Forty times a year we need the wall of a vacuum chamber through which a whole class can watch a plasma from all round. It stands between a steel base plate and a lid 212 mm above it, in two rubber L gaskets that put 6 mm of rubber under each rim, from 282 mm diameter outward, and grip a 300 mm outside diameter over 10 mm of height; inside, a shutter swings out to 139.2 mm from the axis. Air presses on it from outside with 1 bar and on the lid with 7.2 kN, the plasma warms it and films settle on it, so one person takes it out to scour it and wipe it with alcohol.

A window in a metal wall would serve one viewer at a time, so the whole wall is clear: a length of drawn borosilicate tube, 300 mm outside and 200 mm high. The gaskets hide 10 mm at each end and leave 180 mm to look through. Acrylic would scratch when scoured and give off vapour in vacuum; this glass does far less of both, and it expands little when the plasma warms it.

The wall is 7 mm. Air pressure then squeezes it round its girth with 0.1 × 150/7 = 2.1 MPa, and the lid loads its bevelled rims with 7,160/5,520 = 1.3 MPa. Both are compression, which glass bears well. The bore of 286 mm lets the shutter pass with 3.8 mm to spare, and the full rim rests on rubber.

A knock or a deep scratch can still break the glass under vacuum, and the glass alone can't keep its splinters from the class. The base plate's designer is therefore asked for a clear polycarbonate sleeve round it, 3 mm thick, 310 mm inside and 205 mm high. It stands on the plate's 320 mm rim, clear of the gaskets' 306 mm, and ends 7 mm under the lid. Without it the chamber must not be pumped down.

Both ends are ground flat, so that the gaskets are pressed evenly all round. Left sharp, their edges would chip, and cut the hands that lift the glass, so all four get a 0.5 mm bevel when the ends are ground. At 2.9 kg one person can lift it out.

The part in build123d (millimetres):

```python
"""Glass cylinder."""

from functools import cache
from build123d import *

GLASS_D, GLASS_WALL, GLASS_H, GLASS_BEVEL = 300, 7, 200, 0.5
UP = (Align.CENTER, Align.CENTER, Align.MIN)


def disc(diameter, low, high, mode=Mode.ADD):
    with Locations((0, 0, low)):
        Cylinder(diameter / 2, high - low, align=UP, mode=mode)


def bore(diameter, low, high):
    disc(diameter, low, high, Mode.SUBTRACT)


@cache
def sleeve(inside, outside, length):
    with BuildPart() as ring:
        disc(outside, 0, length)
        bore(inside, 0, length)
    return ring.part


with BuildPart() as glass:
    add(sleeve(GLASS_D - 2 * GLASS_WALL, GLASS_D, GLASS_H))
    chamfer(glass.edges().filter_by(GeomType.CIRCLE), GLASS_BEVEL)  # sharp edges would chip and cut hands

result = glass.part
```
